- **Job:** closes the top of the housing round a drone's motor mount and keeps spray off the plugs and hose inside.
- **Datum:** motor axis where it crosses the arm's axis; x outward along the arm, z up.
- **Hull below:** its rim lies at z = 20. The head's corners are (87, ±36), (42, ±69), (-34, ±69) and (-78, ±38); a neck narrows from y = ±44 at x = 0 to ±40 at x = -127. Its walls are 2.5 mm thick, with a 3.4 mm hole in each side at x = -110, y = ±39.9, z = 2.
- **Motor above:** a round foot, 126 mm across, with its underside at z = 30. Air inlets in it reach out to radius 57.
- **Mount inside:** a block 64 × 80 mm, up to z = 30.
- **Arm tube:** 45 mm across on the x axis, entering at x = -127.
- **Conditions:** sun, chemicals, vibration, rotor wash.
- **Quantity:** 4,000 a year.

Only 10 mm of height lies between the hull's rim and the motor's foot, so the lid is a shallow shell with 2.5 mm walls. PC-ABS is moulded to the hull's outline in one piece.

A 114 mm hole in the roof clears the mount block, whose corners reach radius 51, and leaves the air inlets open. The motor's foot overlaps the rim by 6 mm all round and holds that end down without screws.

The tail needs its own fixing. Two tabs reach down inside the hull's side walls to z = -4. Each has a drilled 4 mm seat for a threaded insert opposite the hull's hole, so the screws go in from the side, where a driver has room.

A notch 34 mm wide in the tail's edge clears the top of the tube, which stands 2.5 mm above the rim. The walls lean in by 8° at the head and 3° at the neck, which frees the lid from the mould.

The part in CadQuery (millimetres):

```python
"""Housing lid."""

import math
import cadquery as cq

TUBE_D = 45
SADDLE_H = 30
WALL = 2.5                                   # of the lid and of the hull
HOUSING_HEAD = [(87, 36), (42, 69), (-34, 69), (-78, 38)]
HOUSING_NECK = [(0, 44), (-127, 40)]
HOUSING_SPLIT, HOUSING_HOLE, HOUSING_SCREW = 20, 114, (-110, 2)


def tan(degrees):
    return math.tan(math.radians(degrees))


def mirrored(points):
    """Corners (x, y) and their images about y = 0, in order round an outline."""
    return [*points, *[(x, -y) for x, y in reversed(points)]]


def dome(plan, draft, inset=0.0):
    """A body above the split, leaning in by draft as it rises, with its edges rounded, drawn in by inset."""
    outline = cq.Workplane("XY", origin=(0, 0, HOUSING_SPLIT)).polyline(plan).close()
    if inset:
        outline = outline.offset2D(-inset / math.cos(math.radians(draft)), "intersection")
    return (
        outline.extrude(SADDLE_H - inset - HOUSING_SPLIT, taper=draft)
        .edges("not <Z")
        .fillet(6 - inset)
    )


def housing_body(inset=0.0):
    return dome(mirrored(HOUSING_HEAD), 8, inset).union(dome(mirrored(HOUSING_NECK), 3, inset))


HOUSING_SIDE = HOUSING_NECK[1][1] + 4 * (HOUSING_SCREW[0] - HOUSING_NECK[1][0]) / -HOUSING_NECK[1][0] - (HOUSING_SPLIT - HOUSING_SCREW[1]) * tan(2)
HOUSING_SCREW_WAY = cq.Vector(4 / -HOUSING_NECK[1][0], -1, tan(2)).normalized()
LID_INSERT = (4, 4, 1.5)   # across, long, and its flange


def housing_tab():
    """The tab at +y that lies against the hull's wall, with the hole for its insert."""
    low, high = HOUSING_SCREW[1] - 6, SADDLE_H - 1.5
    lean = 2 * (high - low) * tan(0.5)
    tab = (
        cq.Workplane("XY", origin=(HOUSING_SCREW[0], HOUSING_SIDE - 2, low))
        .rect(14 - lean, 6.4 - lean)
        .workplane(offset=high - low)
        .rect(14, 6.4)
        .loft(ruled=True)
    )
    at = cq.Vector(HOUSING_SCREW[0], HOUSING_SIDE, HOUSING_SCREW[1]) + HOUSING_SCREW_WAY * WALL
    hull_wall = cq.Plane(origin=at, normal=HOUSING_SCREW_WAY)
    return (
        tab.intersect(cq.Workplane(hull_wall).rect(100, 100).extrude(20))
        .cut(cq.Workplane(hull_wall).circle(LID_INSERT[0] / 2).extrude(LID_INSERT[1]))
    )


def housing_lid():
    tube_notch = (
        cq.Workplane("XY", origin=(HOUSING_NECK[1][0], 0, HOUSING_SPLIT - 1))
        .rect(14, 34)
        .extrude(TUBE_D / 2 + 1 - (HOUSING_SPLIT - 1), taper=5)
    )
    opening = (
        cq.Workplane("XY", origin=(0, 0, SADDLE_H - 2 * WALL))
        .circle(HOUSING_HOLE / 2)
        .extrude(4 * WALL)
    )
    tab = housing_tab()
    return (
        housing_body()
        .cut(housing_body(WALL))
        .cut(tube_notch)
        .cut(opening)
        .union(tab)
        .union(tab.mirror("XZ"))
    )


result = housing_lid()
```
